A small actuator's rod has to pull and push a link through a cross pin; this piece joins the two. A robot hand has six of these joints, so 12,000 pieces are needed a year.
- The rod is 5 mm across and ends in an M3 stud, 3 mm long. A shim on the stud, picked from 0.1 to 0.3 mm, lies between rod and piece, so that the piece comes tight in line with its fork.
- The cross pin has a 2.48 mm shank, 8 mm from the piece's seat on the shim.
- The tightest forks have a slot 3.2 mm wide. Its floor is at least 2.7 mm beyond the pin, and the fork is up to 5.2 mm across round the pin.
- Drawn in, the piece enters a 5.4 mm bore by 2.5 mm.
- The fork turns about the pin by up to 15° in four of the joints, and much further in the other two.
- The greatest load is 150 N, at stall.
- Dry indoor use, with grease on the pin.

The 5.4 mm bore decides the outside: a plain 5 mm cylinder, the same as the rod. That makes it a turned part, in free-cutting 303 stainless, with a tongue milled on its end and cross-reamed to 2.5 mm.

The tongue is 3 mm thick, which leaves 0.1 mm on each side in the tightest forks. Its end is a 2.5 mm radius about the pin, so it clears the slot's floor by 0.2 mm or more at any angle. The shoulders stop 2.9 mm short of the pin, 0.3 mm clear of the fork's round end.

At 150 N the pin presses with 150 / (3 × 2.5) = 20 MPa. The section beside the bore is about 6.5 mm², so it sees 23 MPa. The M3 thread is 3.8 mm deep for a 3 mm stud, so the head tightens on its seat and not on the stud's end. The drill's point ends 1.4 mm short of the cross bore.

The part in FreeCAD (millimetres):

```python
"""Rod head."""

import FreeCAD as App
import Part
from FreeCAD import Vector

BORE = 2.5
ROD_D, STUD_D, STUD_L, ROD_HEAD_L, TONGUE_HALF, TONGUE_Z = 5, 3, 3, 8, 1.5, 5.1


def span(x, y, z):
    """A box from, to on each axis; one number stands for plus and minus."""
    x, y, z = (sorted(v) if isinstance(v, tuple) else (-v, v) for v in (x, y, z))
    return Part.makeBox(x[1] - x[0], y[1] - y[0], z[1] - z[0], Vector(x[0], y[0], z[0]))


def drilled(d, start, way, depth, point=False):
    """A hole from start along way; a blind one ends in the drill's point."""
    hole = Part.makeCylinder(d / 2, depth, start, way)
    return hole.fuse(Part.makeCone(d / 2, 0, 0.3 * d, start + way * depth, way)) if point else hole


def across(point, d, x0=-10, x1=10):
    return drilled(d, Vector(min(x0, x1), *point), Vector(1, 0, 0), abs(x1 - x0))


head = Part.makeCylinder(ROD_D / 2, ROD_HEAD_L)
dome = Part.makeSphere(ROD_D / 2, Vector(0, 0, ROD_HEAD_L), Vector(0, 0, 1), 0, 90, 360)
head = head.fuse(dome).removeSplitter()
head = head.cut([span((s * TONGUE_HALF, s * 5), 5, (TONGUE_Z, 15)) for s in (1, -1)])
head = head.cut(across((0, ROD_HEAD_L), BORE))
head = head.cut(Part.makeCylinder(STUD_D / 2, STUD_L + 0.8))
head = head.cut(drilled(2.5, Vector(0, 0, 0), Vector(0, 0, 1), STUD_L + 1.6, point=True))

result = head.removeSplitter()
Part.show(result)
```
